An airplane's pod hangs from its one-piece wing by two upright ribs near the middle and by two screws further aft. Each rib's nose hooks under a plate in the pod. y runs aft and z up, in mm.

- Plate in the pod: underside at z 80, y 189 to 203. The room below it, shared by both ribs, reaches down to z 73 and 6.2 to each side of the middle. The ribs' middle planes lie 4.5 out.
- Wing tubes pass through the rib: 6 mm at y 256, z 90, and 4 mm at y 328, z 87.
- The wing is soft foam. Its upper skin is at z 93, 98, 101 and 100 at y 213, 227, 256 and 334; leave at least 4 of foam.
- Load: 20 N down on each nose in a 6 g turn.
- The wing goes in tilted 7° nose down, then swings level.
- 10,000 a year.

Both tubes cross the rib, so one flat piece can set the nose's height and angle by two holes alone. Plywood 3 mm thick, laser-cut, gives that accuracy and leaves 0.2 mm to the side of the room. The holes are 0.1 mm over the tubes, with about 3 mm of wood or more round them.

The nose reaches forward to y 190, 13 mm under the plate, with its top at z 80. Its underside rises toward the tip by 11°, which leaves room for the 7° tilt, and its corners are chamfered by 0.8 mm to find the way under the plate. The nose is 6 mm deep at its root. With the load at the very tip, 20 N x 18 mm / 17.8 mm³ = 20 MPa.

Behind the nose the rib climbs to z 96.5 over the front tube and falls to z 92 at its end, which keeps the foam cover. A slot of 48 x 4.5 mm lies between the tubes.

The part in build123d (millimetres):

```python
"""Wing key. A rib: its x runs aft and its y up"""

from build123d import *

GLUE = 0.1  # play of a glued seat
PLY = 3
PAD_Z = 80  # underside of the plate in the pod, where the nose bears
KEY_TOP = [(190, PAD_Z), (208, PAD_Z), (213, 88), (227, 93), (256, 96.5), (334, 92)]
KEY_UNDER = [(334, 82), (256, 82.5), (205, 73.5), (190, 76.5)]
KEY_WINDOW = (48, 4.5, 297, 88)  # length, height, y, z
JOINER_D = 6
JOINER_Y = 256
JOINER_Z = 90
SPAR_D = 4
SPAR_Y = 328
SPAR_Z = 87

with BuildPart() as key:
    with BuildSketch():
        Polygon(*KEY_TOP, *KEY_UNDER, align=None)
        chamfer([v for v in vertices() if v.X == KEY_TOP[0][0]], 0.8)
        for d, y, z in ((JOINER_D, JOINER_Y, JOINER_Z), (SPAR_D, SPAR_Y, SPAR_Z)):
            with Locations((y, z)):
                Circle((d + GLUE) / 2, mode=Mode.SUBTRACT)
        with Locations(KEY_WINDOW[2:]):
            SlotOverall(*KEY_WINDOW[:2], mode=Mode.SUBTRACT)
    extrude(amount=PLY, dir=(0, 0, 1))

result = key.part
```
